Needed: the upper surface of a drone's left elevon, 100 a year, painted, for outdoor use from -30 to +40 °C.

It works with these neighbours, measured from the hinge axis, which lies 6 mm under the outer surface and is raked 25°:
- an end rib at each end, bonded; the skin covers 363 mm of span;
- a 2 mm web along the hinge, just behind the axis, bonded; the elevon is 22 mm thick there at the inner end and 19 mm at the outer;
- a lower skin that meets it at the trailing edge, 84 mm aft at the inner end and 70 mm at the outer;
- the fixed wing's skin, which ends 7.4 mm ahead of the axis;
- a 2 mm web that closes the fixed wing under that skin, its rear face 7.8 mm ahead of the axis.

The elevon swings 30° up and 20° down. It is driven at its inner end only, with 0.41 N·m at full deflection and 90 km/h, and its outer end should twist by less than 1°.

Driven from one end, the elevon has to be stiff in torsion, and a closed box does that with very little material. This skin is the top of the box. It is glued to the web in front and to the lower skin at the trailing edge.

With 0.8 mm walls and an enclosed area of about 740 mm², I estimate half a degree of twist at the outer end, with the air load spread along the span. Left open at the trailing edge, the same skins would twist many times as far.

I form it from ASA sheet, which stands sunlight and takes paint, and trim it on the router. The shape is shallow and open, so it leaves its mould easily.

The front edge reaches 4.6 mm ahead of the hinge axis and narrows the gap to the wing to 2.8 mm. As the elevon swings, that edge moves on a radius of about 8 mm, while the wing's edge is about 9.6 mm from the axis, so it stays clear. The wing's web is closer: at 30° up the edge reaches 7.2 mm ahead of the axis and clears the web by only 0.6 mm, so no glue may stand proud on the web's rear face.

The part in CadQuery (millimetres):

```python
"""Left elevon upper skin.

x runs aft from the aircraft's nose, y to the right from its middle, z up from the wing's chord plane.
At the skin's two ends the hinge axis is at (960.3, -984.5, 4.9) and (1129.6, -1347.7, 0).
"""

import math
import cadquery as cq

BOND, EDGE_BOND = 0.2, 0.16  # glue lines: on faces, and between the wing skins' edges
BODY_R = 68
APEX_X, SWEEP, ROOT_CHORD, TAPER = 199.5, 0.56, 422.5, 0.1315  # sweep and taper in mm a mm of span
FOIL = (0.177, 0, 0.075)  # shape terms of the upper side
REFLEX = (0.125, 0.09)  # shape terms of the reflex, which grows from the seam to the tip and trims the wing with its elevons neutral
SKIN, ELEVON_SKIN = 0.6, 0.8
SEAM_Y = 211
TIP_Y = 1404.5
BAY_Y, ELEVON_GAP, HINGE_SHARE = (978.5, 1350.5), 2.8, 0.715
HINGE_DEPTH = 6
ELEVON_NOSE = 4.6
HORN_T = 3
ELEVON_Y = (BAY_Y[0] + ELEVON_GAP, BAY_Y[1] - ELEVON_GAP)


def leading_edge(y):
    return APEX_X + SWEEP * y


def chord(y):
    return ROOT_CHORD - TAPER * y


def foil(y, share):
    """A point on the inside of the upper skin."""
    (a, b, c), outboard = FOIL, max(y - SEAM_Y, 0) / (TIP_Y - SEAM_Y)
    terms = chord(y) * (a + b * share + c * share ** 2) - outboard * chord(TIP_Y) * (REFLEX[0] * share + REFLEX[1] * share ** 2)
    return cq.Vector(leading_edge(y) + share * chord(y), y, math.sqrt(share) * (1 - share) * terms + EDGE_BOND / 2)


def skin_point(y, t, out):
    """The point so far outside the foil, at the root t of the chord's share."""
    point = foil(y, t * t)
    run = foil(y, (t + 1e-5) ** 2) - point
    normal = cq.Vector(-run.z, 0, run.x).normalized() if t else cq.Vector(-1, 0, 0)
    return point + normal * out


def foil_curve(y, out):
    last, steps = 1 + min(out, 0) * 6 / chord(y), 14  # what lies inside the skins ends short of the trailing edge
    at = lambda k: skin_point(y, last * k / steps, out)
    ends = [(at(0.01) - at(0)) * 100, (at(steps) - at(steps - 0.01)) * 100]
    return cq.Edge.makeSpline([at(k) for k in range(steps + 1)], ends, parameters=list(range(steps + 1)), scale=False)


def lines(*points):
    return [cq.Edge.makeLine(a, b) for a, b in zip(points, points[1:])]


def skin_section(y, wall):
    outer, inner = foil_curve(y, SKIN), foil_curve(y, SKIN - wall)
    tail = skin_point(y, 1, 0)
    return cq.Wire.assembleEdges([
        outer,
        *lines(outer.endPoint(), tail + cq.Vector(SKIN + BOND, 0, 0), tail - cq.Vector(3 * (wall - SKIN), 0, 0), inner.endPoint()),
        inner,
        *lines(inner.startPoint(), outer.startPoint()),
    ])


def hinge_point(y):
    return foil(y, HINGE_SHARE) + cq.Vector(0, 0, SKIN - HINGE_DEPTH)


HINGE_WAY = (hinge_point(BAY_Y[1]) - hinge_point(BAY_Y[0])).normalized()


def elevon_corners():
    """An elevon skin in plan: the two ends of its nose, then two corners behind the trailing edge."""
    ends = (ELEVON_Y[0] + HORN_T + BOND, ELEVON_Y[1])
    return [(hinge_point(y).x - ELEVON_NOSE / HINGE_WAY.y, y) for y in ends] + [(leading_edge(y) + chord(y) + 8, y) for y in ends[::-1]]


plan = (
    cq.Workplane("XY", origin=(0, 0, EDGE_BOND / 2 - 0.01))
    .polyline(elevon_corners())
    .close()
    .extrude(BODY_R)
)

piece = cq.Workplane(obj=cq.Solid.makeLoft([skin_section(y, ELEVON_SKIN) for y in BAY_Y], True)).intersect(plan)

result = piece.mirror("XZ")
```
